- Job: stiffen a rubber wiper that is cured onto it, and hold that wiper on the end cap of a rail carriage.
- Coordinates from the rail's centre and foot.
- End cap: 58 mm wide, y 6 to 38.8, top corners chamfered 1.5 mm. Rubber should cover the core's outer rim.
- Rail: 28 x 26 mm, top corners rounded to a radius of 2.5 mm, with ball grooves of 6.35 mm at (±15, 16). This part must never touch it, and the rubber lip needs backing all round, also in the grooves.
- Two M3 screws at (±24.5, 32.5), heads 5.7 mm across, each press with about 250 N.
- A 9 mm brass bush at (0, 32.5) passes through and centres the part.
- Damp air and water-based cleaner.
- 40,000 pieces a year.

A flat plate at 40,000 a year is a stamping: pierced first, then blanked on pilots in the screw holes. Stainless 430 resists the damp. It is tumbled and blackened afterwards.

The bush sets the thickness. Its hole is 9.2 mm, for 0.1 mm clearance a side, and sits between the rail opening and the top rim. That leaves webs of only 0.9 and 1.0 mm. With 0.6 mm sheet they are at least 1.5 thicknesses wide, which a punch can leave standing.

The outline stays 0.7 mm inside the cap's, so rubber covers the rim. The opening keeps 1 mm from the rail and follows it into the ball grooves with small tongues, which back the lip there. Outer corners are rounded by one thickness for the die. The screw holes are 3.4 mm, and the heads bear directly on the steel.

CAD program (FreeCAD, mm):

```python
"""End seal core."""

import math
import FreeCAD as App
import Part
from FreeCAD import Vector

RAIL_W, RAIL_H, RAIL_CORNER = 28, 26, 2.5
BALL_D = 6.35  # diameter of the rail's ball grooves
ROW_X, ROW_Y = 15, 16  # centre of the right groove
SCREW_HOLE = 3.4
SEAL_SCREW = (24.5, 32.5)
CAP_W = 58
CAP_Y = 6
CAP_TOP = 38.8
CAP_CHAMFER = 1.5
PORT_Y = 32.5
BUSH_D = 9
CORE_T, CORE_INSET, CORE_GAP, CORE_PORT_D = 0.6, 0.7, 1, BUSH_D + 0.2  # the bush locates the core

# The rail's outline, grown by the gap all round
rail_x = RAIL_W / 2 + CORE_GAP
rail_top = RAIL_H + CORE_GAP
corner = RAIL_CORNER + CORE_GAP
groove = BALL_D / 2 - CORE_GAP
corner_x, corner_y = rail_x - corner, rail_top - corner
diagonal = corner * math.sqrt(0.5)

# The cap's outline, inset
side = CAP_W / 2 - CORE_INSET
bottom = CAP_Y + CORE_INSET
top = CAP_TOP - CORE_INSET

# Right half of the blank
p1 = Vector(0, rail_top, 0)
p2 = Vector(corner_x, rail_top, 0)
p3 = Vector(rail_x, corner_y, 0)
p4 = Vector(ROW_X, ROW_Y + groove, 0)
p5 = Vector(ROW_X, ROW_Y - groove, 0)
p6 = Vector(rail_x, bottom, 0)
p7 = Vector(side, bottom, 0)
p8 = Vector(side, top - CAP_CHAMFER, 0)
p9 = Vector(side - CAP_CHAMFER, top, 0)
p10 = Vector(0, top, 0)
outline = Part.Wire([
    Part.makeLine(p1, p2),
    Part.Arc(p2, Vector(corner_x + diagonal, corner_y + diagonal, 0), p3).toShape(),
    Part.makeLine(p3, p4),
    Part.Arc(p4, Vector(ROW_X - groove, ROW_Y, 0), p5).toShape(),
    Part.makeLine(p5, p6),
    Part.makeLine(p6, p7),
    Part.makeLine(p7, p8),
    Part.makeLine(p8, p9),
    Part.makeLine(p9, p10),
    Part.makeLine(p10, p1),
])
half = Part.Face(outline).extrude(Vector(0, 0, CORE_T))

corners = []
for e in half.Edges:
    c = e.CenterOfMass
    upright = abs(c.z - CORE_T / 2) < 1e-3
    if upright and c.x > 1 and (c.y < ROW_Y + BALL_D or c.y > PORT_Y):
        corners.append(e)
half = half.makeFillet(CORE_T, corners)

core = half.fuse(half.mirror(Vector(0, 0, 0), Vector(1, 0, 0))).removeSplitter()

x, y = SEAL_SCREW
holes = [
    Part.makeCylinder(SCREW_HOLE / 2, CORE_T + 2, Vector(x, y, -1)),
    Part.makeCylinder(SCREW_HOLE / 2, CORE_T + 2, Vector(-x, y, -1)),
    Part.makeCylinder(CORE_PORT_D / 2, CORE_T + 2, Vector(0, PORT_Y, -1)),
]
for hole in holes:
    core = core.cut(hole)

result = core
Part.show(result)
```
